In a rack for wet cleaning, the lower edges of 20 upright wafers rest on a pair of these, which carry all their weight. Taking mid-length on the axis as datum, the wafers are 0.6 to 0.8 mm thick, spaced 6.35 mm apart and centred lengthwise, with their edges resting 6.5 mm above the axis; each part carries 11 N, spread evenly, at three times full load. Its ends enter seats 2 mm deep in two plates 139 mm apart, each seat 18 mm round with a flat 7.5 mm below the axis and 2.5 mm radii at the flat's corners, and an M6 screw on the axis reaches 12 mm into each end. It meets hot acids, alkalis and rinse water up to 130 °C, may hold no liquid when lifted out, and 200 are made a year.

The wafers need narrow, accurately spaced stops, and a lathe cuts those as ring grooves. PTFE rod suits the chemistry.

The body is 18 mm across. Grooves 2.5 mm deep put the wafers 6.5 mm above the axis and leave a 13 mm core. At 11 N the mid-span moment is 11 × 139 / 8 = 191 N mm, which gives 0.9 MPa, so strength is no concern. Each groove is 1.2 mm wide, 0.4 mm more than the thickest wafer, and flares to a 2.5 mm mouth. Liquid runs round the rings and drips off.

The ends are turned to 17.8 mm for 0.1 mm of play all round, and chamfered to enter the seats. A milled flat 7.25 mm below the axis keys them. That matters because a 3.5 mm hole near each end drains the room behind the screw, and it must point down. The flat's sharp corners clear the seat's rounded ones by only 0.03 mm, so they must be broken in deburring. The M6 threads are tapped 16 mm deep, beyond the screw's reach.

The model, in CadQuery:

```python
"""Bottom rod."""

from math import radians, tan
import cadquery as cq

SLOTS, PITCH = 20, 6.35
SLOT_W = 1.2  # 0.4 more than the thickest wafer
MOUTH_ANGLE = 60
SPAN = 139  # between the plates
END_SLOT_X = (SLOTS - 1) * PITCH / 2
EDGE = 0.5  # chamfer on the ends, which enter seats
THREAD = 6
TAP_DRILL, TAP_DEPTH, DRILL_DEPTH = 5, 16, 20
DRAIN_D, DRAIN_X = 3.5, END_SLOT_X - PITCH  # from below into the room behind each frame screw
SEAT_DEPTH = 2
SEAT_PLAY = 0.1
TENON_L = 2.5
BAR_L = SPAN + 2 * SEAT_DEPTH  # whole length, between the seats' floors
ROD_D = 18
ROD_MOUTH, ROD_SLOT_DEPTH = 2.5, 2.5
FLAT_Z, FLAT_PLAY = 7.5, 0.25  # a flat under the axis keys the rod in its seat, with its drains down


def flare_depth(mouth):
    """How deep the lead-in of a slot with this mouth reaches."""
    return (mouth - SLOT_W) / 2 / tan(radians(MOUTH_ANGLE / 2))


def slot_row(face, mouth, depth):
    """The Y-shaped sections of all wafer slots, cut down from y = face."""
    half = [(SLOT_W / 2, face - depth), (SLOT_W / 2, face - flare_depth(mouth)), (mouth / 2, face)]
    section = [(-x, y) for x, y in reversed(half)] + half
    return [(i * PITCH - END_SLOT_X + x, y) for i in range(SLOTS) for x, y in section]


end, shoulder = BAR_L / 2, BAR_L / 2 - TENON_L
tenon_r = ROD_D / 2 - SEAT_PLAY
profile = [
    (-end, 0), (-end, tenon_r), (-shoulder, tenon_r), (-shoulder, ROD_D / 2),
    *slot_row(ROD_D / 2, ROD_MOUTH, ROD_SLOT_DEPTH),
    (shoulder, ROD_D / 2), (shoulder, tenon_r), (end, tenon_r), (end, 0),
]

flats = (
    cq.Workplane("XY", origin=(0, 0, FLAT_PLAY - FLAT_Z))
    .rarray(BAR_L - TENON_L, 1, 2, 1)
    .rect(TENON_L, ROD_D)
    .extrude(-ROD_D / 2)
)
drains = (
    cq.Workplane("XY")
    .pushPoints([(-DRAIN_X, 0), (DRAIN_X, 0)])
    .circle(DRAIN_D / 2)
    .extrude(-ROD_D)
)

rod = (
    cq.Workplane("XY")
    .polyline(profile)
    .close()
    .revolve(360, (0, 0, 0), (1, 0, 0))
    .faces("<X or >X")
    .edges()
    .chamfer(EDGE)
    .cut(flats)
)
for side in ("<X", ">X"):
    # a thread and its drilled hole
    rod = (
        rod.faces(side)
        .workplane(origin=(0, 0, 0))
        .cboreHole(TAP_DRILL, THREAD, TAP_DEPTH, DRILL_DEPTH)
    )

result = rod.cut(drains)
```
